Two carriages of a linear rail roll along this shaft, which is 16 mm h6 and 350 mm long. Steel balls of 2.5 mm run on it in rows 45° and 115° from the top on both sides, with up to 72 N on each ball. The shaft lies in a vee that touches it 17.5° to each side of its lowest line. Three M5 screws, at mid-length and 150 mm to each side, reach 8.4 mm into it from below and pull with 3.5 kN each. The carriages are pushed on over either end, where their free balls stand up to 0.3 mm inside the shaft's surface. It works in a dusty, dry workshop under a film of grease. Yearly need: 20,000.

Small balls at 72 N would dent soft steel, so the shaft is cut from bar sold induction hardened, chromed and polished to h6. The running surface then stays as bought, and only the ends and the holes are machined.

A tap won't cut the hard case. Each hole therefore starts 5.5 mm wide and 2.5 mm deep, and the M5 thread begins below that, in the soft core. It runs to 10 mm, so a screw that reaches 8.4 mm engages 5.9 mm of thread, more than its own diameter, and doesn't bottom. The drill goes to 12.4 mm at full width, which gives the tap room. Its 118° point, which the program leaves out, goes 1.3 mm deeper and leaves 2.3 mm of steel above.

The holes take up only 20° to each side of the lowest line, well away from the lower ball rows at 65°. A 0.7 mm chamfer at each end lifts the free balls onto the shaft.

The part in CadQuery (millimetres):

```python
"""Shaft."""

import cadquery as cq

LENGTH = 350
SHAFT_D, SHAFT_CHAMFER = 16, 0.7  # rod LM16: bar that is sold chromed and polished to h6
HOLE_PITCH, HOLE_COUNT = 150, 3
M5 = 5
M5_CORE = 4.2
M5_CLEAR = 5.5
SHAFT_PIERCE_DEPTH, SHAFT_TAP_DEPTH, SHAFT_DRILL_DEPTH = 2.5, 10, 12.4
HOLE_X = [(i - (HOLE_COUNT - 1) / 2) * HOLE_PITCH for i in range(HOLE_COUNT)]

hole_points = [(x, 0) for x in HOLE_X]
underside = cq.Workplane(cq.Plane((0, 0, -SHAFT_D / 2), (1, 0, 0), (0, 0, -1)))

shaft = (
    cq.Workplane("YZ", origin=(-LENGTH / 2, 0, 0))
    .circle(SHAFT_D / 2)
    .extrude(LENGTH)
    .faces("|X")
    .edges()
    .chamfer(SHAFT_CHAMFER)
    .copyWorkplane(underside)
    .pushPoints(hole_points)
    .cboreHole(M5_CORE, M5, SHAFT_TAP_DEPTH, SHAFT_DRILL_DEPTH)  # blind M5
    .pushPoints(hole_points)
    .hole(M5_CLEAR, SHAFT_PIERCE_DEPTH)  # the thread starts under the hard case
)

result = shaft
```
